- Links the plus end of one AA cell to the minus end of its neighbour.
- Datum: the battery bay's end wall and roof. Cells go in from the open side, opposite the roof; mm.
- Cell axes: 14.9 apart, 7.5 from the roof. With a normal cell, its end is 3.05 from the wall. Shorter cells must still make contact.
- Stop ribs let a cell's minus end come as near as 2.35 to the wall. At a plus end they reach 4.25 from the wall, and only the pip gets past them. They are 1.3 thick, stand 2.6 to each side of a cell's axis and come 4.1 down from the roof.
- The bay's wall ends 14.6 from the roof.
- Holding: two slots beside the pair, 0.3 wide, 3.5 deep from the roof, with side faces 26.84 apart, in ABS. Nothing may come loose when cells are changed.
- Current: 0.65 A with both motors stalled.
- Five per car, 400,000 a year.

One strip has to be spring, conductor and fastening. Stainless spring steel 301, 0.18 mm thick, is stamped and bent, then nickel plated for a sound contact.

A bar along the wall joins two leaves. Each leaf runs down the wall, folds back near the open edge and climbs to a crown 0.2 mm from the cell's axis. The fold uses the wall's height to give a long, soft spring of about 4.1 N/mm, which can still press a short cell. I estimate 3.7 N on a normal cell that presses the leaf in by 0.9 mm, to be tested.

The program draws the leaf free, as it is stamped. It climbs at 17.6° to the wall, so that its crown stands 3.95 mm from the wall. Stamped to the shape in which a normal cell holds it, with the crown at 3.07 mm, the leaf would be pressed in by only 0.02 mm, give under 0.1 N and miss a short cell. Between two free crowns at 3.95 mm, a cell 1 mm short still presses each leaf in by 0.4 mm, for about 1.6 N. The crown is still 0.3 mm behind the ribs at a plus end, so a cell put in backwards doesn't touch it there.

The first and last cells of the row each lie between a bridge and a single-cell terminal. I ask the terminals' designer for the same free crown, 3.95 mm from the wall.

Folded, the leaf is about 2.1 mm deep. That is less than the 2.35 mm that the ribs leave, so a hard push cannot crush the fold. The leaf tapers from 12 mm to 4.4 mm at the crown, which spreads the bending along it.

At each end a finger 2.4 mm wide goes up into a slot. A barb on its outer edge stands out 0.25 mm and bites into the ABS.

The part in build123d (millimetres):

```python
"""Cell bridge. x from midway between the two cells, y from the bay's end wall, z up toward its roof, which is at 18.2.
The leaves are drawn free, as they are stamped; cells press them in."""

import math
from build123d import *

FLANGE_Z = 18.2
CELL_PITCH = 14.9
CELL_L = 50.3
BAY_W = 56.4
LEAF_T, LEAF_BEND_R, LEAF_FOLD, LEAF_CROWN_Z, LEAF_TIP_W, LEAF_TIP, LEAF_BACK = 0.18, 0.75, 0.2, 10.5, 4.4, 1.0, 25
LEAF_PRESS = 0.9  # a normal cell presses each free crown in by this
CLIP_W = 12
CLIP_Z = 3.6
CLIP_BAR_ZS = (11.4, 13.9)
CLIP_FINGER_W = 2.4
LUG_W = 2.4
LUG_H = 3.6
BARB, BARB_Z = 0.25, (15.4, 17.2)  # teeth on each contact's edges, which bite into its slots
LUG_EYE_Z = FLANGE_Z + LUG_H - 1.2
WIRE_DRILL = 1.0


def polar(r, degrees):
    return (r * math.cos(math.radians(degrees)), r * math.sin(math.radians(degrees)))


def brick_of(x0, x1, y0, y1, z0, z1):
    """A plain box between these faces."""
    return Solid.make_box(abs(x1 - x0), abs(y1 - y0), abs(z1 - z0), Plane((min(x0, x1), min(y0, y1), min(z0, z1))))


def bent(thickness, radius, legs):
    """The section of a bent strip that starts along +x with its underside on y = 0.
    legs: flat, angle, flat, angle, ... flat; a positive angle folds toward +y."""
    at, heading, sides = Vector(0, 0), 0, []
    across = lambda h: Vector(*polar(1, h + 90))
    ends = [Edge.make_line(at, at + across(0) * thickness)]
    for k, leg in enumerate(legs):
        if k % 2 == 0:
            to = at + Vector(*polar(leg, heading))
            sides += [Edge.make_line(at + across(heading) * t, to + across(heading) * t) for t in (0, thickness)]
            at = to
        else:
            arm = radius + thickness if leg > 0 else -radius
            centre = at + across(heading) * arm
            sides += [Edge.make_three_point_arc(*(centre + across(heading + leg * f) * (t - arm) for f in (0, 0.5, 1))) for t in (0, thickness)]
            heading += leg
            at = centre - across(heading) * arm
    face = Face(Wire(ends + sides + [Edge.make_line(at, at + across(heading) * thickness)]))
    return face if face.normal_at().Z > 0 else -face


FOLD_R = LEAF_BEND_R + LEAF_T
FOLD_Z = CLIP_Z + FOLD_R
LEAF_CLIMB = ((BAY_W - CELL_L) / 2 + LEAF_PRESS - 2 * FOLD_R - LEAF_FOLD, LEAF_CROWN_Z - FOLD_Z)
LEAF_RISE = math.degrees(math.atan2(*LEAF_CLIMB))
LEAF_LEGS = [CLIP_BAR_ZS[0] - FOLD_Z, 90, LEAF_FOLD, 90 - LEAF_RISE, math.hypot(*LEAF_CLIMB), LEAF_RISE + LEAF_BACK, LEAF_TIP]
LEAF_TAPER_ZS = (FOLD_Z + 0.5, LEAF_CROWN_Z - 0.7)
xs = [-CELL_PITCH / 2, CELL_PITCH / 2]
lug = False

edge, (low, high) = xs[-1] + CLIP_W / 2, CLIP_BAR_ZS
with BuildPart() as leaf:
    side = Plane((0, 0, low), x_dir=(0, 0, -1), z_dir=(1, 0, 0))
    extrude(side * bent(LEAF_T, LEAF_BEND_R, LEAF_LEGS), amount=CLIP_W / 2, both=True)
    with BuildSketch(Plane.XZ.offset(-FOLD_R)):
        taper = [(CLIP_W / 2, LEAF_TAPER_ZS[0]), (CLIP_W / 2, high), (LEAF_TIP_W / 2, high), (LEAF_TIP_W / 2, LEAF_TAPER_ZS[1])]
        mirror(Polygon(*taper, align=None), Plane.YZ)
    extrude(amount=CLIP_W, dir=(0, 1, 0), mode=Mode.SUBTRACT)
with BuildPart() as p:
    add(brick_of(-edge, edge, 0, LEAF_T, low, FLANGE_Z))
    add(brick_of(CLIP_FINGER_W - edge, edge - CLIP_FINGER_W, 0, LEAF_T, high, FLANGE_Z), mode=Mode.SUBTRACT)
    with BuildSketch(Plane.XZ):
        mirror(Polygon((edge, BARB_Z[0]), (edge + BARB, BARB_Z[0]), (edge, BARB_Z[1]), align=None), Plane.YZ)
    extrude(amount=LEAF_T, dir=(0, 1, 0))
    with Locations(*[(x, 0) for x in xs]):
        add(leaf.part)
    if lug:
        add(brick_of(-LUG_W / 2, LUG_W / 2, 0, LEAF_T, high, FLANGE_Z + LUG_H))
        with Locations((0, 0, LUG_EYE_Z)):
            Cylinder(WIRE_DRILL / 2, 2, rotation=(90, 0, 0), mode=Mode.SUBTRACT)

result = p.part
```
